Design the hinge axle of a prosthetic knee for 90 kg wearers, 1,500 a year. Measured from the knee's middle plane, the two aluminium ears that hold it reach from 14.55 to 25 mm on each side, with 10 mm bores. Inside them, a tongue turns on two greased bronze bushes of 10 mm bore, each covering 2 to 14.5 mm. The axle must not turn or creep in the ears; an M4 set screw reaches it from the rear in each, 19.5 mm from the middle. The proof load across it is 7.5 kN. Its ends may not stand out of the ears, yet a workshop must be able to draw it from either side to renew the bushes. Mass counts, and sweat gets in.

Half the load, 3.7 kN, acts about 11.5 mm from the middle of each ear, so the axle bends with 43 N m. At 9.94 mm outside and 5 mm inside that is about 480 MPa, comfortable for hardened 420 stainless. The through bore therefore costs little strength, and it takes out about 7.6 g.

The bore also serves the puller: each end is tapped M6, 8 mm deep. The axle is 50 mm long and finishes flush with the ears.

Two grooves, 4.15 mm wide and 9.2 mm across, lie under the set screws. The screws sit in them and stop the axle from creeping sideways, and any burr they raise stays below the ground surface, so the axle can still be drawn out. Over the M6 thread the wall there is 1.6 mm, but it lies inside the ear, where bending has mostly died away. The piece is turned, hardened, ground centreless to its running fit and passivated.

The part in OpenSCAD (millimetres):

```openscad
// Knee axle.

$fn = 96;

axle_d = 10;
lead_in = 0.3;
running_play = 0.06;  // the fork's hard anodising takes half of this, the bushes' press fit a third
fork_w = 50;
axle_end_thread = 6;
axle_chamfer = 0.4;
axle_bore_d = 5;
axle_tap_l = 8;
axle_groove_d = 9.2;
axle_groove_w = 4.15;
axle_screw_x = 19.5;
eps = 0.01;

// A hole down from z = 0, with a 45 degree lead-in, to be subtracted.
module bore(d, depth, mouth = 0) {
    translate([0, 0, -depth])
        cylinder(h = depth + eps, d = d);
    if (mouth > 0)
        translate([0, 0, -mouth])
            cylinder(h = mouth + eps, r1 = d / 2, r2 = d / 2 + mouth + eps);
}

module chamfered_rod(d, l, c) {
    hull() {
        cylinder(h = l - 2 * c, d = d, center = true);
        cylinder(h = l, d = d - 2 * c, center = true);
    }
}

module groove() {
    difference() {
        cylinder(h = axle_groove_w, r = axle_d, center = true);
        cylinder(h = axle_groove_w + 2 * eps, d = axle_groove_d, center = true);
    }
}

rotate([0, 90, 0])
    difference() {
        chamfered_rod(axle_d - running_play, fork_w, axle_chamfer);

        // Grooves for the screws that fix it in both ears
        for (x = [axle_screw_x, -axle_screw_x])
            translate([0, 0, x])
                groove();

        cylinder(h = fork_w + 2 * eps, d = axle_bore_d, center = true);

        for (side = [0, 1])
            mirror([0, 0, side])
                translate([0, 0, fork_w / 2])
                    bore(axle_end_thread, axle_tap_l, lead_in / 2);
    }
```
